This plate closes the underside of a robot's cord-winding gearbox and carries the lower ends of four shafts. Positions are x, y in mm from one datum, seen from above.

- Flanged ball bearings, 14 outside, 3 wide below a 1 mm flange, at (-50, 11), (16, 29), (64.2, 29) and (64.2, -25.1). Flanges lie on top, and the bearings may not stand out below.
- Five standoffs with M4 threads end on its top face at (-92, 50), (-22, 24), (-15, 43), (42.5, 52) and (84, 4). The first and fourth have 5.97 pilots, 2.5 long, that set the plate's position.
- A pad under the left edge has a 3.2 peg at (-92, 33) and an M3 screw at (-92, 39.5). The robot's M4 screws pass at (-92, 12) and (-92, 25).
- Cord pull puts up to 85 N sideways on the bearing at (-50, 11).
- Motor leads are plugged in from below behind y = 59, which stays open.
- Indoors; low mass matters.
- Four a year.

The plate has to hold four bearings in line with those above it, and weigh little. I mill it from 3 mm 6061-T6 sheet, which matches the bearings' 3 mm below their flanges, so they end flush underneath. The load is small: 85 N on 14 x 3 mm is 2 MPa.

All seats and holes are cut through. The seats are 13.99 for a light press. The two pilot holes are 6.0, and the other three standoffs get 4.5 clearance, so only two points locate the plate.

The outline stops at y = 57, ahead of the motor leads, and a lobe reaches forward to y = -40 for the front bearing. Windows remove what carries nothing. They leave a 4 mm rim, 4 mm ribs between seats and standoffs, and lands of 3.5 mm round the holes. Toward the outline two pilot holes have less: 2 mm to the rear edge at (42.5, 52) and 3 mm to the left edge at (-92, 50). Even 85 N on the thinner one, shearing out over two faces of 2 x 3 mm, is only 7 MPa. The strip left of x = -88 stays solid, because the robot's screws and the pad load it. White powder coat covers the plate, with the seats, pilot holes, peg hole and thread masked. In the 3.4 peg hole a coat of 0.1 mm would use up all the peg's play.

The part in build123d (millimetres):

```python
"""Bottom plate."""

import math
from build123d import *

def polar(start, length, angle):
    """The point that lies length from start, at angle to +x."""
    return start[0] + length * math.cos(math.radians(angle)), start[1] + length * math.sin(math.radians(angle))


PLATE_T = 3
LEFT, RIGHT, REAR, BOTTOM_REAR = -98, 93, 101, 57
LOBE_LEFT, LOBE_FRONT, LOBE_R = 50, -40, 6
TOP_INSET, TOP_STEP = 2, (22, 32)
CORNER_R = 2.5
RIM, RIB, WINDOW_R = 4, 4, 2.5
SOLID_LEFT = {"bottom": -88, "inner": -92, "top": -80}
LEAD_IN = 0.7
PILOT_D = 6
M3_CLEAR = 3.4
M4_CLEAR = 4.5
M4_SINK = 9
BEARING_D = 14
NECK_BEARING_D = 32
SHOE_BEARING_D = 9
TIGHT = 0.01
SEAT_D, NECK_SEAT_D, SHOE_SEAT_D = (d - TIGHT for d in (BEARING_D, NECK_BEARING_D, SHOE_BEARING_D))
MODULE = 0.8
LARGE_TEETH = 60
MIDDLE_TEETH = 48
IDLER_ANGLE = 15
MOTOR_PILOT, MOTOR_HOLES, MOTOR_CLEAR = 13, 25, 39
MOTOR_SET = 1  # each way in slots, to tension its belt
MOUNT_SCREWS = ((-62, 42), (-34, 55))
PAWL_SPRING_Y = 57.3
MICRO = (-17.5, 73.5)
MICRO_HOLES = 24
BRACKET_PEG, PEG_MOUTH = (-18, PAWL_SPRING_Y), M3_CLEAR + 2 * LEAD_IN
BLOCK_L = 26
BLOCK_SCREW_INSET = 5.5
BLOCK_SCREW_PITCH = 10
PAD_X = -92
PAD_PEG = (PAD_X, 33)
PAD_SCREW = (PAD_X, 39.5)
HOST_HOLES = {"bottom": ((PAD_X, 12), (PAD_X, 25)), "top": ((-84, 38), (-92, 60), (-83, 60), (-92, 77))}
HOLDER_AT = (-2.5, 96)
HOLDER_SCREWS = 7
LOWER_WAY, UPPER_WAY, GROMMET = (-15, 78), (-7, 72.5), (12, 15, 18, 1.5)
GEAR_CENTRES = MODULE * MIDDLE_TEETH
SHIFT_ANGLE, LAY_ANGLE, LOWER_MOTOR_ANGLE, UPPER_MOTOR_ANGLE = 136, 39.5, 83, 90
DRUM_CENTRES = MODULE * LARGE_TEETH + 0.2  # belt of 177
EXTENSION_CENTRES, MOTOR_CENTRES = 54.1, 49  # belts of 192 and 208
LIFT = (-50, 11)
SHIFT = polar(LIFT, GEAR_CENTRES, SHIFT_ANGLE)
LAY = polar(SHIFT, GEAR_CENTRES, LAY_ANGLE)
LIFT_DRUM = (16, 29)
EXTENSION_DRUM = polar(LIFT_DRUM, DRUM_CENTRES, 0)
EXTENSION = polar(EXTENSION_DRUM, EXTENSION_CENTRES, -90)
UPPER_MOTOR = polar(EXTENSION_DRUM, MOTOR_CENTRES, UPPER_MOTOR_ANGLE)
LOWER_MOTOR = polar(LIFT_DRUM, MOTOR_CENTRES, LOWER_MOTOR_ANGLE)
UPPER_MOTOR_TURN, LOWER_MOTOR_TURN = (angle + 180 - IDLER_ANGLE for angle in (UPPER_MOTOR_ANGLE, LOWER_MOTOR_ANGLE))
B1, B2, B3, B4, B5 = BOTTOM_POSTS = (PAD_X, 50), (-22, 24), (-15, 43), (42.5, 52), (84, 4)
REAR_POSTS = (88, 85), (-93, 77)  # they carry the inner plates' rear corners
M1, M2, M3, M4, M5, M6, M7, M8, M9 = MIDDLE_POSTS = (-83, 6), (-26.5, 42), (-16.5, 6), (-15, 93), (44, 5), (88.5, 12), (-41, 93), *REAR_POSTS
T1, T2, T3, T4, T5, T6, T7, T8, T9, T10 = TOP_POSTS = (-90.5, 23), (-72.5, 95), (-17, 50), (-10, 15), (-5, 86), (30, 52), (36, 8), (47, 95), (88, 95), (83, 4)
BLOCK_SCREWS = tuple((RIGHT - BLOCK_SCREW_INSET, LOBE_FRONT + (BLOCK_L + way * BLOCK_SCREW_PITCH) / 2) for way in (-1, 1))
PAWL = M2  # a standoff between the lower and upper plates, not on this one
PILOTED = (B1, B4, M8, M9, T2, T9, PAWL)
MICRO_SCREWS = tuple(polar(MICRO, MICRO_HOLES / 2, angle) for angle in (-90, 90))
HOLDER_HOLES = tuple((HOLDER_AT[0] + way * HOLDER_SCREWS / 2, HOLDER_AT[1]) for way in (-1, 1))
DOWN = (Align.CENTER, Align.CENTER, Align.MAX)
CUT = Mode.SUBTRACT


def countersink(at, d, clear, z, way):
    """A 90 degree countersink in the face at z that looks up (1) or down (-1)."""
    with Locations(Location((*at, z), (90 - 90 * way, 0, 0))):
        Cone(clear / 2, d / 2, (d - clear) / 2, align=DOWN, mode=CUT)


def lobed(rear):
    return [(LEFT, 0), (LOBE_LEFT, 0), (LOBE_LEFT, LOBE_FRONT), (RIGHT, LOBE_FRONT), (RIGHT, rear), (LEFT, rear)]


def motor_slots(at, angle, turn):
    """(centre, width, direction) for a motor's pilot and screws."""
    return [(at, MOTOR_PILOT + 0.1, angle), *((polar(at, way * MOTOR_HOLES / 2, turn), M3_CLEAR, angle) for way in (-1, 1))]


def m4_holes(*points):
    return [(at, PILOT_D if at in PILOTED else M4_CLEAR) for at in points]


def inner_ribs(way):
    """The ribs that both inner plates have."""
    return [(M1, SHIFT, LIFT, M2, LAY, SHIFT, M9), (LIFT, LAY, M7), (LAY, (LEFT, REAR)), (LAY, way, M4), (M3, LIFT_DRUM, M5, EXTENSION_DRUM, M6),
            (M2, LIFT_DRUM, LOWER_MOTOR, UPPER_MOTOR, EXTENSION_DRUM, LIFT_DRUM), (M2, way, LOWER_MOTOR), (EXTENSION_DRUM, EXTENSION, BLOCK_SCREWS[1]),
            (EXTENSION, M6), (EXTENSION_DRUM, (RIGHT, 60), UPPER_MOTOR, (RIGHT, REAR)), (UPPER_MOTOR, M8)]


PLATES = {
    "bottom": dict(
        outline=lobed(BOTTOM_REAR), left=SOLID_LEFT["bottom"],
        seats=[(at, SEAT_D) for at in (LIFT, LIFT_DRUM, EXTENSION_DRUM, EXTENSION)], bores=[], slots=[],
        holes=[*m4_holes(*BOTTOM_POSTS, *HOST_HOLES["bottom"]), (PAD_PEG, M3_CLEAR)], taps=[(PAD_SCREW, 3)], sinks=[],
        ribs=[(B1, LIFT, B2, LIFT_DRUM, B4, EXTENSION_DRUM, (RIGHT, BOTTOM_REAR)), ((-10, 0), B2, B3, LIFT_DRUM, EXTENSION_DRUM, B5, EXTENSION, (RIGHT, LOBE_FRONT)),
              (LIFT, (LIFT[0], BOTTOM_REAR), B2), (LIFT_DRUM, (LOBE_LEFT, 0), EXTENSION_DRUM), (LIFT_DRUM, (0, 0)), ((LOBE_LEFT, 0), B5),
              (EXTENSION_DRUM, EXTENSION)]),
    "lower": dict(
        outline=lobed(REAR), left=SOLID_LEFT["inner"],
        seats=[*((at, SEAT_D) for at in (LIFT, SHIFT, LAY, EXTENSION)), (LIFT_DRUM, NECK_SEAT_D), (EXTENSION_DRUM, NECK_SEAT_D)],
        bores=[(UPPER_MOTOR, MOTOR_CLEAR), (LOWER_WAY, GROMMET[1])], slots=motor_slots(LOWER_MOTOR, LOWER_MOTOR_ANGLE, LOWER_MOTOR_TURN),
        holes=[*m4_holes(*BOTTOM_POSTS, *MIDDLE_POSTS, *BLOCK_SCREWS, *MOUNT_SCREWS), *((at, M3_CLEAR) for at in HOLDER_HOLES)], taps=[],
        sinks=[(M1, -1), (MOUNT_SCREWS[1], 1), *((at, 1) for at in BLOCK_SCREWS)],
        ribs=[*inner_ribs(LOWER_WAY), (B1, SHIFT), (LIFT, B2, M3), (B2, LIFT_DRUM), (LIFT_DRUM, B4, UPPER_MOTOR), (LOWER_MOTOR, (LOWER_MOTOR[0], REAR))]),
    "upper": dict(
        outline=lobed(REAR), left=SOLID_LEFT["inner"],
        seats=[*((at, SEAT_D) for at in (LIFT, SHIFT, LAY, EXTENSION)), (LIFT_DRUM, NECK_SEAT_D), (EXTENSION_DRUM, NECK_SEAT_D)],
        bores=[(LOWER_MOTOR, MOTOR_CLEAR), (UPPER_WAY, GROMMET[1])], slots=motor_slots(UPPER_MOTOR, UPPER_MOTOR_ANGLE, UPPER_MOTOR_TURN),
        holes=[*m4_holes(*MIDDLE_POSTS, *TOP_POSTS, *BLOCK_SCREWS), (BRACKET_PEG, M3_CLEAR)], taps=[(at, 2) for at in MICRO_SCREWS],
        sinks=[(M1, 1), (T1, -1), (T7, -1), *((at, 1) for at in BLOCK_SCREWS)], lead_ins=[BRACKET_PEG],
        ribs=[*inner_ribs(UPPER_WAY), (T1, SHIFT), (M2, T4), (UPPER_MOTOR, T8)]),
    "top": dict(
        outline=[(LEFT + TOP_INSET, 0), (RIGHT - TOP_INSET, 0), (RIGHT - TOP_INSET, TOP_STEP[0]), (RIGHT, TOP_STEP[1]), (RIGHT, REAR), (LEFT + TOP_INSET, REAR)],
        left=SOLID_LEFT["top"], seats=[(at, SEAT_D) for at in (LIFT, LIFT_DRUM, EXTENSION_DRUM)],
        bores=[(LOWER_MOTOR, MOTOR_CLEAR)], slots=[],  # the lower motor lifts out here
        holes=m4_holes(*TOP_POSTS, *HOST_HOLES["top"]), taps=[], sinks=[(T1, 1), (T7, 1)],
        ribs=[(HOST_HOLES["top"][0], LIFT, T3, T4, LIFT_DRUM, T7, EXTENSION_DRUM, T10), (HOST_HOLES["top"][0], T3, LIFT_DRUM, T6, EXTENSION_DRUM, (RIGHT, 55), T8, T6, T5, T3, T2),
              (LIFT_DRUM, EXTENSION_DRUM), (T3, T6, (RIGHT, 55)), (T5, T8), (T5, T2)]),
}


def plate_outline(plate):
    with BuildSketch() as sketch:
        Polygon(*plate["outline"], align=None)
        fillet([v for v in sketch.vertices() if abs(v.X - LOBE_LEFT) > 1], CORNER_R)
        if lobe := [v for v in sketch.vertices() if abs(v.X - LOBE_LEFT) < 1]:
            fillet(lobe, LOBE_R)
    return sketch.sketch


def plate_windows(plate):
    """Lightening windows: what rim, ribs and the lands round the holes leave, with round corners."""
    sunk = [at for at, _ in plate["sinks"]]
    taps = [(at, d) for at, d in plate["taps"] if at[0] > plate["left"]]
    with BuildSketch() as cores:
        Polygon(*plate["outline"], align=None)
        offset(amount=-RIM - WINDOW_R)
        with Locations((plate["left"] + WINDOW_R, 0)):
            Rectangle(REAR, 3 * REAR, align=(Align.MAX, Align.CENTER), mode=CUT)
        for at, d in plate["seats"] + plate["bores"] + plate["holes"] + taps + [(at, width + 2 * MOTOR_SET) for at, width, _ in plate["slots"]]:
            with Locations(at):
                Circle(d / 2 + RIM - 0.5 + (at in sunk) + WINDOW_R, mode=CUT)
        for chain in plate["ribs"]:
            for a, b in zip(chain, chain[1:]):
                with Locations(((a[0] + b[0]) / 2, (a[1] + b[1]) / 2)):
                    Rectangle(math.dist(a, b), RIB + 2 * WINDOW_R, math.degrees(math.atan2(b[1] - a[1], b[0] - a[0])), mode=CUT)
    return [Face(core.outer_wire().offset_2d(WINDOW_R)) for core in cores.faces() if core.area > 8]


def slot(at, width, angle):
    with BuildSketch() as sketch:
        with Locations(at):
            SlotCenterToCenter(2 * MOTOR_SET, width, rotation=angle)
    return sketch.sketch


plate = PLATES["bottom"]

with BuildPart() as part:
    extrude(plate_outline(plate), PLATE_T, dir=(0, 0, 1))
    extrude(plate_windows(plate), PLATE_T, dir=(0, 0, 1), mode=CUT)
    with BuildSketch():
        for at, d in plate["seats"] + plate["bores"] + plate["holes"] + plate["taps"]:
            with Locations(at):
                Circle(d / 2)
        for sizes in plate["slots"]:
            add(slot(*sizes))
    extrude(amount=PLATE_T, mode=CUT)
    for at, way in plate["sinks"]:
        countersink(at, M4_SINK, M4_CLEAR, PLATE_T * (way > 0), way)
    for at in plate.get("lead_ins", ()):
        countersink(at, PEG_MOUTH, M3_CLEAR, 0, -1)

result = part.part
```
